The sheet roof of an indoor switch cabinet has four folded edges, 21 mm deep, with an open notch of 4 x 4 mm where two of them meet. Design the piece that covers such a corner from above.

Take the roof's outer corner, at the level of its top face, as the datum. The bends have an outer radius of 3 mm. An M12 lifting eye passes through the roof 27 mm in from both edges, and its 30 mm collar bears on your part. Under the collar lies an O-ring of 15 mm bore and 1.5 mm cord, which has to be squeezed to 1.2 mm on the roof to keep splashes out.

The lifting force goes from the eye straight into the frame and does not load this piece. It must not hang below the roof's edges. Four cabinet corners at 300 cabinets make 1,200 a year.

A closed corner with rounded edges is awkward to fold but simple to mould, so this is an injection moulding in ASA.

The top is 1.2 mm thick, and that thickness does a job: the eye's collar comes down on it, and the O-ring beside it is left exactly the 1.2 mm it needs. The hole is 19.5 mm wide. The ring measures 18 mm outside, so it has room to spread.

Each side is 45 mm long. At the top, the inner edges still lie about 15.9 mm from the eye's axis, so the whole 30 mm collar finds a seat. The eye clamps the cap, which needs no fixing of its own.

Two skirts, about 1 mm thick, reach 12.8 mm down over the roof's edges and cover the notch that far. The inside is rounded by 2.5 mm to pass over the bends, the outside by 3.5 mm. The faces have 0.5 degrees of draft. The skirts' free ends lean by 3.5 degrees, so that the mould can shut on them.

The part in FreeCAD (millimetres):

```python
"""Roof cap. Closes a corner of the roof; the origin is that corner, on the roof's top."""

import math

import FreeCAD as App
import Part
from FreeCAD import Vector

DRAFT = 0.5
EYE_X = 372
EYE_Y = 364
O_RING, O_RING_SEAT, EYE_RING = 1.5, 1.2, 15  # ISO 3601 cord, free and squeezed; the ring under an eye bolt
ROOF_X = 399
ROOF_Y = 391
CAP_SIDE, CAP_H, CAP_T = 45, 14, O_RING_SEAT
SHUT_OFF = 3.5


def drafted(low, high, start, end, low_draft=DRAFT, high_draft=DRAFT):
    """A square block, from low to high in both x and y at start; it narrows toward end."""
    low_end = low + (end - start) * math.tan(math.radians(low_draft))
    high_end = high - (end - start) * math.tan(math.radians(high_draft))
    wedge = Part.makeWedge(low, start, low, low_end, low_end,
                           high, end, high, high_end, high_end)
    # A wedge narrows along y: turn y to z, z to x and x to y
    return wedge.rotated(Vector(0, 0, 0), Vector(1, 1, 1), 120)


def cap_room():
    """The roof's corner, as the cap's inside follows it."""
    room = drafted(-2 * CAP_SIDE, 0.15, -CAP_H, 0)
    return room.makeFillet(2.5, [e for e in room.Edges if e.CenterOfMass.z > 1 - CAP_H])


def cap_block():
    """The skirts' free ends lean, so that the mould shuts on them."""
    return drafted(CAP_T - CAP_SIDE, CAP_T, CAP_T - CAP_H, CAP_T, low_draft=SHUT_OFF)


cap = cap_block()
cap = cap.makeFillet(3.5, [
    e for e in cap.Edges
    if e.CenterOfMass.z > 3 - CAP_H and min(e.CenterOfMass.x, e.CenterOfMass.y) > 3 - CAP_SIDE
])
cap = cap.cut(cap_room())
cap = cap.cut(Part.makeCylinder((EYE_RING + 3 * O_RING) / 2, CAP_T, Vector(EYE_X - ROOF_X, EYE_Y - ROOF_Y, 0)))  # room for the eye bolt's O-ring

result = cap
Part.show(result)
```
